Inside a robot joint, the reducer's turning ring has to drive the next link. Your part connects them, and also holds the motor shaft's front bearing. We need 150 a year, three per robot.

With z = 0 at the seam and positive into the joint: the reducer's ring has its face at z = 4, a 44 mm bore and twelve M5 threads on a 57 mm circle. Beyond 76 mm diameter, parts that stand still begin at z = 5, inside a housing bore of 110.4 mm.

The next link has a 98 mm bore, 10.5 mm deep from z = 0, an end face 107 mm across, and twelve radial countersunk holes for M3 screws at z = −3.9.

The bearing is 37 mm outside and sits at z = 4 to 11. It must slide, pushed by a wave washer 1 mm high. An 18 mm cable tube is bonded in the centre.

Torque is 140 N m, 200 at the peak, with 120 N m of tilt.

All the torque leaves through twelve small radial screws, so their threads decide the material. At the peak each M3 carries 200 / (12 × 0.049) = 340 N round the axis. The tilt adds up to 2 × 120 / (12 × 0.049) = 408 N along it, so the worst screw carries √(340² + 408²) = 531 N, in a wall only 6 mm thick. I choose C45 steel, turned, tapped in a jig and blackened.

A 97.92 mm spigot, 10 mm long, fits closely in the link's bore and centres it, but with 0.08 mm of play it is too short to hold the tilt. The 107 mm rim above it turns freely in the housing and meets the link's end face; that contact and the M3 screws hold the tilt.

The web is 7 mm thick and clamped to the reducer by twelve M5 screws. Each has to pass 200 / (12 × 0.0285) = 585 N by friction.

A hub of 43.96 mm centres in the reducer's ring. Its inside is the bearing seat, 0.02 mm over the bearing's size so that the outer ring slides, and 1 mm deeper than the bearing for the wave washer. Both fits are turned about one axis.

The part in build123d (millimetres):

```python
"""Large output flange."""

import math
from collections import namedtuple
from functools import cache
from build123d import *

OUTPUT_FACE = 4
END_FLOAT, FLOATING_FIT = 1, 0.02  # the rear bearing locates the motor shaft; the front one slides in its seat, against a wave washer
Coupling = namedtuple("Coupling", "name outside seat spigot deep band screws m length at")
WIDE = Coupling("Wide", outside=111, seat=107, spigot=98, deep=10, band=9.5, screws=12, m=3, length=10, at=3.9)
Joint = namedtuple("Joint", "name d length wall branch_z rim coupling nose seat ring_end casing_d bolts bolt_m bolt_l bolt_pcd reducer_flange reducer_d reducer_end "
                   "output_d output_m output_l output_pcd output_wall pilot teeth_d wave_seat wave_z flange_floor dish stator_d stack winding gap_d rotor_bore stack_z web "
                   "bearing shaft_bore tube_d tube_end tube_bore skirt_bore posts star_d star_root pin_r encoder_d board_d board_hole "
                   "seal clip retainer_d retainer_m retainer_l retainer_pcd lead_d lead_slot clutch_newtons "
                   "preload coil")
LARGE = Joint(  # J1 to J3
    "Large", d=116, length=138, wall=4, branch_z=64, rim=110, coupling=WIDE,
    nose=110, seat=23, ring_end=36, casing_d=94, bolts=12, bolt_m=4, bolt_l=20, bolt_pcd=102, reducer_flange=(11, 19), reducer_d=88, reducer_end=42,
    output_d=76, output_m=5, output_l=14, output_pcd=57, output_wall=10, pilot=44, teeth_d=63.5, wave_seat=30, wave_z=(17, 31), flange_floor=-3, dish=86,
    stator_d=85, stack=23, winding=5.5, gap_d=63, rotor_bore=51, stack_z=50.5, web=(81, 90), bearing=(25, 37, 7), shaft_bore=20.5,
    tube_d=19, tube_end=18, tube_bore=15, skirt_bore=80, posts=86, star_d=42, star_root=34, pin_r=23, encoder_d=34, board_d=94, board_hole=22,
    seal=(35, 42), clip=(28.6, 1.5, 5), retainer_d=54, retainer_m=3, retainer_l=10, retainer_pcd=46, lead_d=2.2, lead_slot=(8, 40), clutch_newtons=360,
    preload=(31, 36.5, 60), coil=(25, -9.5, 11))
CLEAR = {2: 2.4, 3: 3.4, 4: 4.5, 5: 5.5, 6: 6.6, 8: 9}
SLIDE_FIT = 0.04
SPIGOT_FIT = 0.08
UP, DOWN = (0, 0, 1), (0, 0, -1)


def aim(point, way, x=None):
    """A place whose z points along way: out of a hole, or toward a screw's head."""
    return Location(Plane(origin=point, z_dir=way, x_dir=x))


def polar(radius, angle):
    return radius * math.cos(math.radians(angle)), radius * math.sin(math.radians(angle))


def bolt_circle(pcd, count, z, way=UP, start=0):
    return [aim((*polar(pcd / 2, start + 360 * k / count), z), way) for k in range(count)]


def radial(d, count, z, start=0):
    return [aim((*polar(d / 2, start + 360 * k / count), z), (*polar(1, start + 360 * k / count), 0)) for k in range(count)]


def chamfered(points):
    """An outline in which a third number breaks that corner by so much."""
    out = []
    for before, here, after in zip([points[-1], *points], points, [*points[1:], points[0]]):
        if len(here) == 2:
            out.append(here)
            continue
        for other in (before, after):
            share = here[2] / math.dist(here[:2], other[:2])
            out.append((here[0] + (other[0] - here[0]) * share, here[1] + (other[1] - here[1]) * share))
    return out


def outline(points, plane=Plane.XY, radius=0):
    with BuildSketch(plane) as sketch:
        with BuildLine():
            Polyline(*chamfered(points), close=True)
        make_face()
        if radius:
            fillet(sketch.vertices(), radius)
    return sketch.sketch


def turned(profile):
    """The solid of a half section of radii and heights."""
    with BuildPart() as part:
        revolve(outline(profile, Plane.XZ), Axis.Z)
    return part.part


def sleeve(bore, outside, z0, z1, edge=0):
    corners = [(bore / 2, z0), (outside / 2, z0), (outside / 2, z1), (bore / 2, z1)]
    return [(*c, edge) if edge and c[0] else c for c in corners]


@cache
def bore(d, deep):
    return turned(sleeve(0, d, -deep, 0))


def drill(tool, places):
    with Locations(*places):
        add(tool, mode=Mode.SUBTRACT)


def coupling_screws(c, below=0):
    return radial(c.seat - 2 * below, c.screws, -c.at, 180 / c.screws)


def spigot_profile(c):
    return [((c.spigot - SPIGOT_FIT) / 2, -c.deep, 0.6), ((c.spigot - SPIGOT_FIT) / 2, 0)]


def tap_spigot(c, inside):
    drill(bore(c.m, (c.seat - inside) / 2 + 0.3), coupling_screws(c))


def output_bolts(j, z):
    return bolt_circle(j.output_pcd, j.bolts, z, DOWN)


def output_flange_profile(j):
    c, seat, width, pilot = j.coupling, j.bearing[1] + FLOATING_FIT, j.bearing[2], (j.pilot - SLIDE_FIT) / 2
    return [(j.dish / 2, -c.deep), *spigot_profile(c), (c.seat / 2, 0), (c.seat / 2, OUTPUT_FACE, 0.5), (pilot, OUTPUT_FACE), (pilot, OUTPUT_FACE + width, 0.4),
            (seat / 2, OUTPUT_FACE + width, 0.3), (seat / 2, OUTPUT_FACE - END_FLOAT), (j.tube_end / 2, OUTPUT_FACE - END_FLOAT),
            (j.tube_end / 2, j.flange_floor), (j.dish / 2, j.flange_floor)]


j = LARGE

with BuildPart() as flange:
    revolve(outline(output_flange_profile(j), Plane.XZ), Axis.Z)
    drill(bore(CLEAR[j.output_m], OUTPUT_FACE - j.flange_floor), output_bolts(j, j.flange_floor))
    tap_spigot(j.coupling, j.dish)

result = flange.part
```
